Design the body of a vacuum gripper head. It bolts to a robot adapter and gathers air from a plate into one hose fitting, at -60 kPa. Datum: centre of the robot face, X toward the fitting, Z toward the plate.

- Adapter: four M4 at (±32, ±20), 8 mm of thread; central spigot 20 mm, under 2.5 high; 4 mm dowel at (-32, 0), up to 6 deep.
- Plate, 80 x 55: four M3 x 14 at (±22.85, ±15) from the robot side, 5 mm into the plate; dowels 3 and 4 mm, 5 mm deep here, at (0, -15.6) and (0, 14.4). Its seals press within 2.2 mm of the edge and on 5.5 mm circles round the screws.
- Air outlets, 0.6 mm, reach (±36.6, ±24.2) and come within 3.65 mm of the screws. Those at (36.6, -12.6) and (36.6, -6.6) have slots inward to x = 31.6.
- Fitting: R1/8 taper, y = -10.5, 9 N m, knocked with 100 N; hexagon 16.6 mm over corners, starting at x = 43.2.

Thickness up to 15 mm; 1,000 a year.

The base must join the plate's outlets to one port without leaking at the screws. I mill it from 6061-T6 and anodise it; 1,000 a year is too few for a die.

The R1/8 thread sets the thickness. At 13 mm, with the port centred, 1.6 mm of metal stays on each side. The fitting's hexagon then stands 1.8 mm out behind the robot face, so the adapter must end short of x = 43.2.

A chamber 68 x 44 x 8 mm collects the air. A ledge 1 mm deep carries it on to 2.2 mm from the edge, so the outer outlets open while the seal keeps its land. A pad stays full height over the port, where the plate's slots lead inward.

The M3 screws pass through 6.6 mm posts: wide enough to bear round the 5.5 mm seals, and just clear of the nearest outlets. Counterbores 4 mm deep sink the heads below the back.

The floor is 5 mm thick, too thin for 8 mm of M4 thread, so 8 mm bosses rise into the chamber there and over the adapter's dowel hole.

The model, in CadQuery:

```python
"""Base."""

import math
import cadquery as cq

BODY_L, BODY_W = 80, 55
BASE_H = 13
CORNER, EDGE = 0.8, 0.4  # chamfers: the block's upright corners, its outer top and bottom edges
MOUTH = 0.3  # lead-in of holes
ROWS, CUPS_IN_ROW = 7, 9
ROW_PITCH, CUP_PITCH, STAGGER = 5.5, 6, 1.2
TILE_L = 40
TILE_GAP = 0.2
CHAMBER_L, CHAMBER_W, CHAMBER_DEPTH, CHAMBER_R = 68, 44, 8, 3
RIM_W, LEDGE_DEPTH, LEDGE_R = 2.2, 1, 2  # a ledge opens the outer bores to the chamber
POST_D = 6.6  # posts that carry the plate
PORT_Y, PORT_Z = -10.5, BASE_H / 2  # centred: 1.6 of wall on both sides bears the fitting at its usual 7 to 9 N m (190 MPa)
PORT_D = 9.728
PORT_DRILL = 8.5
PORT_TAP_DEPTH, PORT_DRILL_DEPTH, PORT_PAD_W = 10, 11.5, 11  # the tap's gauge plane comes to the face
MOUNT_X, MOUNT_Y, MOUNT_BOSS_D = 64, 40, 8  # four M4, whose heads clear the 63 mm wrist flange of ISO 9409-1-50-4-M6
MOUNT_D, MOUNT_PITCH, MOUNT_TAP_DEPTH, MOUNT_DRILL_DEPTH = 4, 0.7, 8, 9.5
PILOT_D, PILOT_DEPTH = 20, 2.5  # H7 recess that centres the head on the adapter's spigot
CLOCK_D, CLOCK_DEPTH = 4, 6  # H7 hole for the adapter's ISO 2338 dowel, which clocks it
CLEAR_D, COUNTERBORE_D, COUNTERBORE_DEPTH = 3.4, 6, 4
DOWEL_D, KEY_DOWEL_D, DOWEL_L, DOWEL_OUT = 3, 4, 8, 3  # two diameters, so that the plate fits one way only
DOWEL_PRESS = 0.02
REAM_STOCK, REAM_RUN_OUT = 0.2, 0.6
DRILL_POINT = 140
TILE_X = [side * (TILE_L + TILE_GAP) / 2 for side in (-1, 1)]


def site(row, cup):
    """The place of one suction cup, from the middle of its tile; two tiles of cups lie side by side on the plate."""
    return (row - (ROWS - 1) / 2) * ROW_PITCH, (cup - (CUPS_IN_ROW - 1) / 2) * CUP_PITCH + (row % 2 - 0.5) * STAGGER


def cell(row, cup):
    """The middle between four places, of which (row, cup) is the first."""
    return (row + 1 - ROWS / 2) * ROW_PITCH, (cup + 1 - CUPS_IN_ROW / 2) * CUP_PITCH


def four(x, y):
    return [(-x, -y), (x, -y), (x, y), (-x, y)]


BODY_SCREWS = four(TILE_X[1] + cell(3, 6)[0], cell(3, 6)[1])
DOWELS = {d: (0, site(0, cup)[1] + CUP_PITCH / 2) for d, cup in ((DOWEL_D, 1), (KEY_DOWEL_D, 6))}
POSTS = [*BODY_SCREWS, *DOWELS.values()]
MOUNTS, CLOCK = four(MOUNT_X / 2, MOUNT_Y / 2), (-MOUNT_X / 2, 0)


def point_length(d):
    return d / 2 / math.tan(math.radians(DRILL_POINT / 2))


def turned(*profile):
    """A solid of revolution about Z from (radius, z) corners."""
    return cq.Workplane("XZ").polyline(profile).close().revolve(360, (0, 0, 0), (0, 1, 0))


def drilled(d, depth, seat_d, seat_depth, mouth=0):
    """The room of a blind hole under z = 0: a drill's shank and point, a tapped or reamed length and a lead-in."""
    r = seat_d / 2
    top = [(r + mouth, 0), (r, -mouth)] if mouth else [(r, 0)]
    return turned((0, 0), *top, (r, -seat_depth), (d / 2, -seat_depth), (d / 2, -depth), (0, -depth - point_length(d)))


def reamed(d, depth, over=0):
    """The room of a blind hole for a dowel, reamed so much over its size."""
    return drilled(d - REAM_STOCK, depth + REAM_RUN_OUT, d + over, depth, MOUTH)


def top_plane(x=0, y=0):
    return cq.Workplane("XY", origin=(x, y, BASE_H))


def ledge_room():
    """The shallow step inside the rim; a pad stays over the port."""
    pad = top_plane(BODY_L / 2, PORT_Y).rect(BODY_L - CHAMBER_L, PORT_PAD_W).extrude(-LEDGE_DEPTH)
    return (
        top_plane()
        .rect(BODY_L - 2 * RIM_W, BODY_W - 2 * RIM_W)
        .extrude(-LEDGE_DEPTH)
        .cut(pad)
        .edges("|Z")
        .filter(lambda e: e.Center().x > CHAMBER_L / 2 + 1 or e.Center().x < 0)
        .fillet(LEDGE_R)
        .cut(top_plane().pushPoints(POSTS).circle(POST_D / 2).extrude(-LEDGE_DEPTH))
    )


def chamber_room():
    bosses = top_plane().pushPoints([*MOUNTS, CLOCK]).circle(MOUNT_BOSS_D / 2).extrude(-CHAMBER_DEPTH)
    return (
        top_plane()
        .rect(CHAMBER_L, CHAMBER_W)
        .extrude(-CHAMBER_DEPTH)
        .cut(bosses)
        .edges("|Z")
        .filter(lambda e: abs(e.Center().y) > CHAMBER_W / 2 - 0.1 or abs(e.Center().x) > CHAMBER_L / 2 - 0.1)
        .fillet(CHAMBER_R)
        .cut(top_plane().pushPoints(POSTS).circle(POST_D / 2).extrude(-CHAMBER_DEPTH))
    )


mount_hole = drilled(MOUNT_D - MOUNT_PITCH, MOUNT_DRILL_DEPTH, MOUNT_D, MOUNT_TAP_DEPTH, MOUTH).rotate((0, 0, 0), (1, 0, 0), 180)
dowel_holes = {place: reamed(d, DOWEL_L - DOWEL_OUT, -DOWEL_PRESS) for d, place in DOWELS.items()}
clock_hole = reamed(CLOCK_D, CLOCK_DEPTH).rotate((0, 0, 0), (1, 0, 0), 180)
pilot = turned((0, 0), (PILOT_D / 2 + MOUTH, 0), (PILOT_D / 2, MOUTH), (PILOT_D / 2, PILOT_DEPTH), (0, PILOT_DEPTH))
port = drilled(PORT_DRILL, PORT_DRILL_DEPTH, PORT_D, PORT_TAP_DEPTH, MOUTH).rotate((0, 0, 0), (0, 1, 0), 90)

base = (
    cq.Workplane("XY")
    .rect(BODY_L, BODY_W)
    .extrude(BASE_H)
    .edges("|Z")
    .chamfer(CORNER)
    .faces("<Z or >Z")
    .edges()
    .chamfer(EDGE)
    .cut(ledge_room())
    .cut(chamber_room())
)
base = (
    base.faces("<Z")
    .workplane(origin=(0, 0, 0))
    .pushPoints(BODY_SCREWS)
    .cboreHole(CLEAR_D, COUNTERBORE_D, COUNTERBORE_DEPTH)
    .faces("<Z")
    .edges("%CIRCLE")
    .chamfer(MOUTH)
)
for x, y in MOUNTS:
    base = base.cut(mount_hole.translate((x, y, 0)))
base = base.cut(pilot).cut(clock_hole.translate((*CLOCK, 0)))
for place, hole in dowel_holes.items():
    base = base.cut(hole.translate((*place, BASE_H)))
base = base.cut(port.translate((BODY_L / 2, PORT_Y, PORT_Z)))

result = base
```
